One screw in the middle adjusts a pelvis pad that rides on two rods. This part joins the rods to the screw's nut and carries the patient's whole push, 4.5 kN, toward the rear.

From the screw's axis:
- The 20 mm rods lie 75 mm to each side. Their ends press on the part's front face, with an M8 screw in each.
- The bronze nut also sits on the front face. Four M5 screws come through its flange from the front, on a 38 mm circle at 45°, so the push pulls on them.
- At the end of travel the nut lands on a 22 mm collar of the screw, which must pass through the part.
- A plate lies 30 mm above the axis.
- Indoors. 60 a year.

This is a short beam: 2.25 kN presses at each rod, and the nut's screws hold it 13.4 mm from the middle. The moment is 2,250 × (75 − 13.4) = 139 N m. The weakest section is the middle, where a 23 mm hole lets the collar through with 0.5 mm all round.

There the part is 54 mm high, which leaves 3 mm under the plate above, and 31 mm of steel remains beside the hole. In 12 mm plate that gives 186 MPa, which suits S355. At 8 mm it would be 419 MPa, and the part would yield.

The outline tapers from 27 mm radius at the nut to 14 mm at the rods, following the moment. It is laser cut flat, with 9 mm holes for the M8 screws. The four M5 threads run through the full 12 mm, since each has to hold 1.1 kN in tension. Zinc plating keeps the faces thin and flat for nut and rods.

The model, in CadQuery:

```python
"""Seat bridge."""

import math
import cadquery as cq

CLEAR = {3: 3.4, 4: 4.5, 5: 5.5, 6: 6.6, 8: 9, 10: 11, 12: 13, 16: 17.5}  # clearance holes, ISO 273
ROD_X = 75
BRIDGE_T = 12
COLLAR_D = 22
NUT_CIRCLE = 38

MIDDLE_R = 27
END_R = 14

# Round ends and the tangents between them.
lean = math.acos((MIDDLE_R - END_R) / ROD_X)
mx, my = MIDDLE_R * math.cos(lean), MIDDLE_R * math.sin(lean)
ex, ey = ROD_X + END_R * math.cos(lean), END_R * math.sin(lean)

bridge = (
    cq.Workplane("XY")
    .moveTo(mx, my)
    .threePointArc((0, MIDDLE_R), (-mx, my))
    .lineTo(-ex, ey)
    .threePointArc((-ROD_X - END_R, 0), (-ex, -ey))
    .lineTo(-mx, -my)
    .threePointArc((0, -MIDDLE_R), (mx, -my))
    .lineTo(ex, -ey)
    .threePointArc((ROD_X + END_R, 0), (ex, ey))
    .close()
    .extrude(BRIDGE_T)
)

bridge = (
    bridge.faces(">Z")
    .workplane(origin=(0, 0, 0))
    .pushPoints([(ROD_X, 0), (-ROD_X, 0)])
    .hole(CLEAR[8])
    .pushPoints([(0, 0)])
    .hole(COLLAR_D + 1)
    .polarArray(NUT_CIRCLE / 2, 45, 360, 4)
    .hole(5)
)

result = bridge
```
